The belt drive in the right side of a robot's forearm needs a lid that keeps out dust and comes off for belt changes. Datum is the wrist's bend axis, y toward the elbow, z up. The rim of the casting follows these arcs, joined by straight tangents: R56 about (0, 0); R20 about (366, −30); R24 about (362, 36); a hollow R602 about (205, −640) below; a bulging R598 about (250, −530) above. The rim is 10.3 mm wide. Twelve M4 threads, evenly spaced, lie on a line 5.15 mm inside its edge; the middle of the R56 arc falls halfway between two of them. A 1 mm rubber gasket goes between. Pulleys and shafts end 1 mm below the rim's face, and may float a little. The lid is the arm's outer skin: it gets knocked by fixtures and hit by spatter, and should have no sharp edges. Make 300 a year.

The lid has to press a gasket evenly along more than a metre of rim and take knocks, so I mill it from 6 mm aluminium 6061 plate and paint it. Thin sheet would bow between the screws. The outline is the rim's own, 442 mm long and 124 high.

Inside, a dish 2 mm deep starts 12.3 mm from the edge. The lid then bears only round its rim, and the gap to the pulleys grows from 2 mm to 4.

The twelve screws sit in 8 mm counterbores that leave 2.5 mm under the heads. At 12 mm, these would break out through the edge, 5.15 mm from their middles, and each would leave two sharp corners of about 30°. At 8 mm, a lip 1.15 mm thick at its thinnest closes them to the outside; a knock can push it in by about 0.5 mm before the screw's head backs it. They end 3.15 mm short of the dish, so the two never meet in a thin web. The M4 heads stand just 0.5 mm proud. The outer edge, the counterbores' rims and the lid's edge along the gasket are all rounded R0.5, for hands and hoses. Where a counterbore comes nearest to the edge, two such rounds leave 0.15 mm of the lip flat, so they can't be much larger: an outer edge of R3 would run into the counterbores and leave their rims sharp.

The model, in CadQuery:

```python
"""Right cover."""

import math
import cadquery as cq

CLEARANCE = {4: 4.5}
COUNTERBORE = {4: 8}

CHEEK = [(0, 0, 56), (205, -640, -602), (366, -30, 20), (362, 36, 24), (250, -530, 598)]
CHEEK_RIM = 10.3
COVER_T = 6
EDGE_R = 0.5  # on all outer edges; two such rounds just fit on the lip outside a counterbore
DISH_DEPTH = 2  # inside of the cover


def wrap(circles, grow=0.0):
    """The outline that runs round these circles (y, z, radius) like a belt, grown outward; a hollow corner's radius is negative."""
    normals = []
    for a, b in zip(circles, circles[1:] + circles[:1]):
        heading = math.atan2(b[1] - a[1], b[0] - a[0]) - math.acos((a[2] - b[2]) / math.dist(a[:2], b[:2]))
        normals.append(heading)

    def rim(c, angle):
        return c[0] + (c[2] + grow) * math.cos(angle), c[1] + (c[2] + grow) * math.sin(angle)

    outline = cq.Workplane("YZ").moveTo(*rim(circles[0], normals[-1]))
    for k, circle in enumerate(circles):
        start, end = normals[k - 1], normals[k]
        sweep = (end - start) % math.tau - math.tau * (circle[2] < 0)
        outline = outline.threePointArc(rim(circle, start + sweep / 2), rim(circle, end))
        outline = outline.lineTo(*rim(circles[(k + 1) % len(circles)], end))
    return outline.close()


SCREW_LINE = wrap(CHEEK, grow=-CHEEK_RIM / 2).val()
FIRST = SCREW_LINE.Edges()[0].Length() / 2 / SCREW_LINE.Length()
COVER_SCREWS = [SCREW_LINE.positionAt(((k + 0.5) / 12 + FIRST) % 1) for k in range(12)]

cover = (
    wrap(CHEEK)
    .extrude(-COVER_T)
    .copyWorkplane(cq.Workplane("ZY", origin=(-COVER_T, 0, 0)))
    .pushPoints([(p.z, p.y) for p in COVER_SCREWS])
    .cboreHole(CLEARANCE[4], COUNTERBORE[4], 3.5)
)

# both outlines and the counterbores' rims, but not the screw holes in the gasket's face
cover = (
    cover.faces("<X or >X")
    .edges()
    .filter(lambda e: e.geomType() != "CIRCLE" or e.radius() > CLEARANCE[4] / 2 + 0.1)
    .fillet(EDGE_R)
)

cover = cover.cut(wrap(CHEEK, grow=-CHEEK_RIM - 2).extrude(-DISH_DEPTH))

result = cover
```
